Rain must be kept out of a diesel's exhaust, which blows straight out through a 56 mm hole in a vertical sheet steel door. From the hole's centre, the door's flat face goes on for 60 mm upward, and air slots begin 39 mm below. Nothing may stand out more than 130 mm from the face, or it would widen the machine. The gas must leave freely, outward and down. We build 60 machines a year, with one such hole in each.

A roof with two cheeks is enough: rain falls from above and the gas needs the other two ways free. The cowl is a strip of 2 mm DC01, cut by laser, folded twice into an upside-down U and welded by its edge to the door.

It is 80 mm wide outside, so 10 mm stay free on each side of the 56 mm hole. The roof lies 38 mm above the hole's centre, 8 mm clear of its edge inside, and stands out 75 mm, well within the 130 allowed. The cheeks reach 32 mm below the centre, which covers the hole's full height and stops 7 mm short of the air slots.

From 35 mm out, the cheeks are cut back on a slope to 20 mm above the centre at the tip. That opens the mouth downward while the roof keeps its full length.

The model, in CadQuery:

```python
"""Exhaust cowl, drawn where it sits on the machine: x points forward and z up.
The hole's centre is at x = 847, z = 892; the door's face is at y = -545, and outward is -y."""

import cadquery as cq

SKIN = 2
SKIN_R = 3
FRONT_Y = 545
EXHAUST = (847, 892)

x, z = EXHAUST
door = cq.Workplane("XZ", origin=(x, -FRONT_Y, z))

inside = (
    door.center(0, 3 - SKIN / 2)
    .rect(80 - 2 * SKIN, 70 - SKIN)
    .extrude(75)
    .edges("|Y and >Z")
    .fillet(SKIN_R)
)
slope = (
    cq.Workplane("YZ", origin=(x, 0, 0))
    .polyline([(-FRONT_Y - 35, z - 32), (-FRONT_Y - 75, z + 20), (-FRONT_Y - 75, z - 32)])
    .close()
    .extrude(50, both=True)
)

result = (
    door.center(0, 3)
    .rect(80, 70)
    .extrude(75)
    .edges("|Y and >Z")
    .fillet(SKIN_R + SKIN)
    .cut(inside)
    .cut(slope)
)
```
